This is the fixed housing of an electric slide table, 3,000 a year, for dusty indoor machines. Sizes in mm run from its front (x), mounting face (y) and one side (z). It carries a guide block 47 x 28, from x 5 at y 35, centred on z 47.5, with M5 bolts at x 8.5, 28.5 and 48.5; a screw axis at y 24.5, z 59.5, with a rod scraper 17 x 3 at the front, a bush 16 x 12 from x 3, two 16 x 5 bearings from x 88, a 2.5 stop ring ahead and an M18 x 1 ring behind; and a motor 28 square, axis y 18.5, z 25, with cables beside it, on a rear sliding plate 32 x 38 x 2, which tensions the belt to the screw. It stops a 13.5 nut at x 17, in crashes of 1,800 N. Machines bolt on at x 18.5 and 63.5, z 47.5, by M6 from below or M5 from above, with 4 mm pins at z 7.5. The table passes at y 37.5. Covers close both ends with M2.5 screws: five in front, at y 8 and 29 on both z 5.6 and z 46, and at y 8, z 66.9; two behind, at y 29, z 5.6 and y 8, z 66.9.

The motor needs a long pocket, so I extrude the section in 6063-T6, saw it to 106 mm and mill the seats. It is 37 high, 0.5 below the table. The pocket runs right through, with a cable way on its outer side. The wall from pocket to guide seat is 1.9 mm; the guide bolts and mounting holes stand in the solid web between pocket and screw bore.

The underside stands on three pads 0.5 high, two of which carry the mounting and pin holes. The mounting holes are 5.3 right through, so an M5 bolt passes the M6 thread.

The screw bore is 14.5, in line with the 16 mm bearing seat. It ends at x 17 in a 118 degree cone, which catches the nut on about 22.4 mm²: 1,800 / 22.4 = 80 MPa. At the rear a recess 2.5 deep guides the motor plate. The body is anodised.

The model, in build123d:

```python
"""Body, built along Z, which is the brief's x from the front; X is the height y from the mounting face, and Y is the brief's z."""

import math
from build123d import *

TAP_DRILL = {2: 1.6, 2.5: 2.05, 3: 2.5, 4: 3.3, 5: 4.2, 6: 5.1}
COARSE = {2: 0.4, 2.5: 0.45, 3: 0.5, 4: 0.7, 5: 0.8, 6: 1}
CLEARANCE = {2: 2.2, 2.5: 2.9, 3: 3.4, 4: 4.5, 5: 5.5}
LEAD_IN = 0.3
BODY_L, BODY_W, BODY_H = 106, 72.5, 37
NOTCH_H, NOTCH_W, BEVEL, EDGE_R = 3.7, 2.5, 2.7, 0.5
SIDE_LAND, SIDE_RECESS = 2.8, 0.3
PAD_H = 0.5
UNDER_RECESSES = [(10.5, 40), (55, 62)]
ROW = 47.5  # centre line of guide, table, bolts and mounting holes
ROD_AXIS = (24.5, 59.5)
POCKET_H, POCKET_FROM, POCKET_TO, POCKET_R = 29.2, 10, 41.2, 2  # motor pocket
POCKET_CROWN, POCKET_CROWN_H = 1.4, 8
CHANNEL_AT, CHANNEL_H, CHANNEL_FROM, CHANNEL_R = 16.5, 12, 2.5, 1  # cable way
VOID_AT, VOID_H, VOID_W = (8.75, 58.25), 8.5, 8.5  # lightening void
BOLTS_AT = [8.5, 28.5, 48.5]
COUNTERBORE_D = 9.5
COUNTERBORE_DEPTH = 5.4
MOUNTS_AT, MOUNT_THREAD, MOUNT_THROUGH = [18.5, 63.5], 12, 5.3
PIN_ROW, PIN_D, PIN_DEPTH, PIN_SLOT, PIN_EDGE = ROW - 40, 4, 4, 5, 0.2  # for ISO 2338 pins, 4 H9
SEAT_FLOOR, SEAT_RUN_OUT, SEAT_PLAY, SEAT_R = 35, 3.5, 0.05, 3  # the block is pushed against the seat's wall at z 61.5 as it is bolted
ROD_BORE = 14.5  # drilled from the solid in one set-up with the bearing seat; so is the 12.4 hole, which the sketch shows but the die leaves out
STOP_BORE, STOP_T, STOP_ANGLE = 12.4, 2, 118  # the land behind the bush, whose cone stops the nut
SCRAPER_D, SCRAPER_DEPTH = 17, 3
BUSH_D = 16
BUSH_L = 12
BEARING_D = 16
BEARING_W = 5
BEARING_AT = 88
SCREW_INSET, SCREW_SIDE, SCREW_MIDDLE = 8, 5.6, 46  # cover screws
REAR_SCREWS_AT = [(BODY_H - SCREW_INSET, SCREW_SIDE), (SCREW_INSET, BODY_W - SCREW_SIDE)]
END_SCREWS_AT = REAR_SCREWS_AT + [(SCREW_INSET, SCREW_SIDE), (SCREW_INSET, SCREW_MIDDLE), (BODY_H - SCREW_INSET, SCREW_MIDDLE)]
END_THREAD = 3.8
COVER_THREAD = 7
PLATE_THREAD = 7.5
BLOCK_AT = 5
BLOCK_L = 47
BLOCK_W = 28
STOP_AT = SCRAPER_DEPTH + BUSH_L + STOP_T
ORIGIN_FLANGE = 2.5
STOPPER_THREAD = 18
STOPPER_PITCH = 1
STOPPER_TAPPED = 6.5
PLATE_T = 2
PLATE_H = 32
PLATE_FROM = 9.7
PLATE_TO = 47.7
PLATE_R = 3
PLATE_SLIDE, PLATE_TAKE_UP, PLATE_PLAY = 1.5, 0.7, 0.25  # slid in, it slackens the belt; slid out, it tensions it
TENSION_SCREWS_AT = [(8.5, 44.3), (23, 45.3)]  # one beside the belt, one between its spans
RECESS_H, RECESS_FROM, RECESS_TO, RECESS_DEPTH = PLATE_H + 2 * PLATE_PLAY, PLATE_FROM - PLATE_TAKE_UP, PLATE_TO + PLATE_SLIDE + 0.1, PLATE_T + 0.5
MOTOR_AT = BODY_L - RECESS_DEPTH
ON_BASE = (Align.CENTER, Align.CENTER, Align.MIN)


def facing(normal, points):
    """Places on a face that looks along normal."""
    return Locations(*[Plane(point, z_dir=normal) for point in points])


def tapped_hole(size, depth):
    """A blind thread, drilled two pitches deeper."""
    Hole(size / 2, depth)
    Hole(TAP_DRILL[size] / 2, depth + 2 * COARSE[size])


def led_in_hole(d, depth):
    """A flat-bottomed bore with a chamfer at its mouth."""
    hanging = (Align.CENTER, Align.CENTER, Align.MAX)
    Cylinder(d / 2, depth, align=hanging, mode=Mode.SUBTRACT)
    Cone(d / 2, d / 2 + LEAD_IN, LEAD_IN, align=hanging, mode=Mode.SUBTRACT)


def corner_outline(floor=0, inset=0):
    """The four notched and bevelled corners, as lists of points with their radius; floor trims top and bottom."""
    mitre = inset * math.tan(math.pi / 8)
    corner = [(floor + inset, NOTCH_W + BEVEL - floor + mitre, 0), (BEVEL + mitre, NOTCH_W + inset, 0),
              (NOTCH_H + inset, NOTCH_W + inset, inset), (NOTCH_H + inset, inset, max(EDGE_R - inset, 0))]
    return [corner, [(BODY_H - x, y, r) for x, y, r in corner[::-1]],
            [(BODY_H - x, BODY_W - y, r) for x, y, r in corner], [(x, BODY_W - y, r) for x, y, r in corner[::-1]]]


def body_outline():
    """The extruded section: recessed sides, and three pads on the underside."""
    a, b, c, d = corner_outline()
    land = NOTCH_H + SIDE_LAND
    side = [(land, 0, 0), (land + SIDE_RECESS, SIDE_RECESS, 0), (BODY_H - land - SIDE_RECESS, SIDE_RECESS, 0), (BODY_H - land, 0, 0)]
    under = [p for low, high in UNDER_RECESSES[::-1] for p in [(0, high, 0), (PAD_H, high - PAD_H, 0), (PAD_H, low + PAD_H, 0), (0, low, 0)]]
    return a + side + b + c + [(x, BODY_W - y, r) for x, y, r in side[::-1]] + d + under


def pocket_outline():
    """The motor pocket with the cable way on its outer side."""
    low, high = (BODY_H - POCKET_H) / 2, (BODY_H + POCKET_H) / 2
    near, far = CHANNEL_AT - CHANNEL_H / 2, CHANNEL_AT + CHANNEL_H / 2
    crown = [(BODY_H / 2 + POCKET_CROWN_H, POCKET_TO, 2), (BODY_H / 2 + POCKET_CROWN_H / 2, POCKET_TO + POCKET_CROWN, 6)]
    return [(low, POCKET_FROM, POCKET_R), (near, POCKET_FROM, CHANNEL_R), (near, CHANNEL_FROM, CHANNEL_R), (far, CHANNEL_FROM, CHANNEL_R),
            (far, POCKET_FROM, CHANNEL_R), (high, POCKET_FROM, POCKET_R), (high, POCKET_TO, POCKET_R),
            *crown, *[(BODY_H - x, y, r) for x, y, r in crown[::-1]], (low, POCKET_TO, POCKET_R)]


def box_outline(centre, high, wide, radius):
    return [(centre[0] + a * high / 2, centre[1] + b * wide / 2, radius) for a, b in ((-1, -1), (1, -1), (1, 1), (-1, 1))]


def rounded(outline):
    """A sketch through corners (x, y, radius)."""
    with BuildSketch() as shape:
        Polygon(*[(x, y) for x, y, _ in outline], align=None)
        for x, y, radius in outline:
            if radius:
                fillet(shape.vertices().sort_by_distance((x, y, 0))[0], radius)
    return shape.sketch


def stop_rise(across):
    """How far the stop's cone has risen at that diameter."""
    return (across - STOP_BORE) / 2 / math.tan(math.radians(STOP_ANGLE / 2))


with BuildPart() as body:
    with BuildSketch():
        add(rounded(body_outline()))
        add(rounded(pocket_outline()), mode=Mode.SUBTRACT)
        add(rounded(box_outline(VOID_AT, VOID_H, VOID_W, POCKET_R)), mode=Mode.SUBTRACT)
        with Locations(ROD_AXIS):
            Circle(STOP_BORE / 2, mode=Mode.SUBTRACT)
    extrude(amount=BODY_L)
    # underside: guide bolts, mounting holes, pin hole and slot
    with facing((-1, 0, 0), [(0, ROW, z) for z in BOLTS_AT]):
        CounterBoreHole(CLEARANCE[5] / 2, COUNTERBORE_D / 2, COUNTERBORE_DEPTH, BODY_H)
        CounterSinkHole(1, COUNTERBORE_D / 2 + 0.2, 3, 90)
    with facing((-1, 0, 0), [(0, ROW, z) for z in MOUNTS_AT]):
        CounterSinkHole(3, 3 + LEAD_IN, MOUNT_THREAD, 90)
    with BuildSketch(Plane.YZ):
        with Locations((PIN_ROW, MOUNTS_AT[0])):
            Circle(PIN_D / 2)
        with Locations((PIN_ROW, MOUNTS_AT[1])):
            SlotOverall(PIN_SLOT, PIN_D, rotation=90)
    extrude(amount=PIN_DEPTH, mode=Mode.SUBTRACT)
    chamfer(body.edges(Select.LAST).group_by(Axis.X)[0], PIN_EDGE)
    # top: seat of the guide block, and counterbores for M5 bolts from above
    with BuildSketch(Plane.YZ.offset(SEAT_FLOOR)):
        with Locations((ROW, BLOCK_AT + BLOCK_L / 2)):
            RectangleRounded(BLOCK_W + SEAT_PLAY, BLOCK_L + 2 * SEAT_RUN_OUT, SEAT_R)
    extrude(amount=BODY_H - SEAT_FLOOR, mode=Mode.SUBTRACT)
    chamfer(body.edges(Select.LAST).group_by(Axis.X)[-1], LEAD_IN)
    with facing((1, 0, 0), [(BODY_H, ROW, z) for z in MOUNTS_AT]):
        CounterBoreHole(MOUNT_THROUGH / 2, COUNTERBORE_D / 2, COUNTERBORE_DEPTH, BODY_H)
    # front: seats of scraper and bush
    with facing((0, 0, -1), [(*ROD_AXIS, 0)]):
        CounterSinkHole(SCRAPER_D / 2, SCRAPER_D / 2 + LEAD_IN, SCRAPER_DEPTH, 90)
    with facing((0, 0, -1), [(*ROD_AXIS, SCRAPER_DEPTH)]):
        led_in_hole(BUSH_D, BUSH_L)
    with facing((0, 0, -1), [(*at, 0) for at in END_SCREWS_AT]):
        tapped_hole(2.5, END_THREAD)
    # rear: stopper thread, bearing seat, the nut's bore down to its stop, and the recess in which the motor plate slides
    mouth, shoulder = BEARING_AT + 2 * BEARING_W, BEARING_AT - ORIGIN_FLANGE
    with Locations((*ROD_AXIS, BODY_L)):
        led_in_hole(STOPPER_THREAD, STOPPER_TAPPED)
        Hole((STOPPER_THREAD - STOPPER_PITCH) / 2, BODY_L - mouth)
    with Locations((*ROD_AXIS, mouth)):
        led_in_hole(BEARING_D, mouth - shoulder)
    with Locations((*ROD_AXIS, shoulder)):
        led_in_hole(ROD_BORE, shoulder - STOP_AT - stop_rise(ROD_BORE))
    with Locations((*ROD_AXIS, STOP_AT)):
        Cone(STOP_BORE / 2, ROD_BORE / 2, stop_rise(ROD_BORE), align=ON_BASE, mode=Mode.SUBTRACT)
    with BuildSketch(Plane.XY.offset(MOTOR_AT)):
        with Locations((BODY_H / 2, (RECESS_FROM + RECESS_TO) / 2)):
            RectangleRounded(RECESS_H, RECESS_TO - RECESS_FROM, PLATE_R)
    extrude(amount=RECESS_DEPTH, mode=Mode.SUBTRACT)
    with Locations(*[(*at, MOTOR_AT) for at in TENSION_SCREWS_AT]):
        tapped_hole(3, PLATE_THREAD)
    with Locations(*[(*at, BODY_L) for at in REAR_SCREWS_AT]):
        tapped_hole(2.5, COVER_THREAD)

result = body.part
```
